One of the drive shafts in a robot's forearm is a steel tube, Ø42.4 with a 2 mm wall. It needs a lower end that passes its torque to a bevel pinion. z is measured up the forearm from the wrist centre.

The tube ends at z = 300. The pinion has an internal involute spline, module 1, 36 teeth, 20°, at full depth from z = 236 to 272; its end face is at 275. Another shaft, Ø25, runs through the middle of both at its own speed. From z = 288 upward a turning part with a Ø52 bore surrounds the joint.

Torque is 39 N m at peak, at up to 2,130 rpm and in both directions. The tube grows as it warms, so the joint must slide lengthwise, and it is pushed together blind. Assembly paste is its only lubricant. 120 a year.

The end must be hard where it slides and soft where it joins the tube. 16MnCr5 allows both: the spline is hobbed and case-hardened, and the other end is left soft for welding, 35 mm away.

The spline is 26 long, from z = 239 to 265, so it can move 3 mm down and 7 up without leaving the full teeth. At 39 N m its flanks bear only about 1.2 MPa if all share. A plain Ø33 nose, 4 long, finds the socket first. Behind the teeth a Ø33 neck, 18 long, lets the hob run out.

A Ø27 bore clears the inner shaft by 1 mm all round. That leaves a 3 mm wall in the neck, where torsion is about 10 MPa.

Above it a Ø42.3 collar meets the tube's end, and a Ø38.3 plug reaches 35 mm inside to hold the two in line for the weld.

CAD program (CadQuery, mm):

```python
"""Bend end stub."""

import math
import cadquery as cq

LEAD_IN = 0.5


def polar(radius, angle):
    return radius * math.cos(math.radians(angle)), radius * math.sin(math.radians(angle))


def gear_outline(sketch, module, teeth):
    """Involute teeth of 20 degrees, the first on +X, a little longer than the blank."""
    pitch = module * teeth / 2
    base, root, tip = pitch * math.cos(math.radians(20)), pitch - 1.25 * module, pitch + 1.1 * module

    def involute(r):
        a = math.acos(min(base / r, 1))
        return math.degrees(math.tan(a) - a)

    def half(r):
        return 90 / teeth - math.degrees(BACKLASH * module / 2 / pitch) + involute(pitch) - involute(r)

    flank = [(r, half(r)) for r in (root, base, pitch, tip)]
    for k in range(teeth):
        rising, falling = ([polar(r, 360 * k / teeth + side * a) for r, a in flank] for side in (-1, 1))
        sketch = sketch.lineTo(*rising[0]) if k else sketch.moveTo(*rising[0])
        sketch = (
            sketch.lineTo(*rising[1])
            .threePointArc(rising[2], rising[3])
            .lineTo(*falling[3])
            .threePointArc(falling[2], falling[1])
            .lineTo(*falling[0])
        )
    return sketch.close()


BACKLASH = 0.03  # of the module, off each gear's teeth
COLLAR_RUN_OUT = 18
MODULE, TEETH, Z0, Z1 = 1, 36, 239, 265

core = MODULE * (TEETH - 3) / 2  # the nose that leads the spline in, and the neck that its hob runs out in
blank = MODULE * (TEETH + 2) / 2
collar, plug, bore = 42.3 / 2, 38.3 / 2, 27 / 2
bottom, shoulder, collar_end, top = Z0 - 4, Z1 + COLLAR_RUN_OUT, 300, 335

piece = (
    cq.Workplane("XZ")
    .polyline([
        (core - LEAD_IN, bottom),
        (core, bottom + LEAD_IN),
        (core, Z0),
        (blank - LEAD_IN, Z0),
        (blank, Z0 + LEAD_IN),
        (blank, Z1),
        (core, Z1),
        (core, shoulder),
        (collar - LEAD_IN, shoulder),
        (collar, shoulder + LEAD_IN),
        (collar, collar_end - LEAD_IN),
        (collar - LEAD_IN, collar_end),
        (plug, collar_end),
        (plug, top - LEAD_IN),
        (plug - LEAD_IN, top),
        (bore + LEAD_IN, top),
        (bore, top - LEAD_IN),
        (bore, bottom + LEAD_IN),
        (bore + LEAD_IN, bottom),
    ])
    .close()
    .revolve(360, (0, 0), (0, 1))
)

# the gaps between the spline's teeth
ring = cq.Workplane("XY").workplane(offset=Z0 - 1).circle(blank + 4)
hob = gear_outline(ring, MODULE, TEETH).extrude(Z1 - Z0 + 2)

result = piece.cut(hob)
```
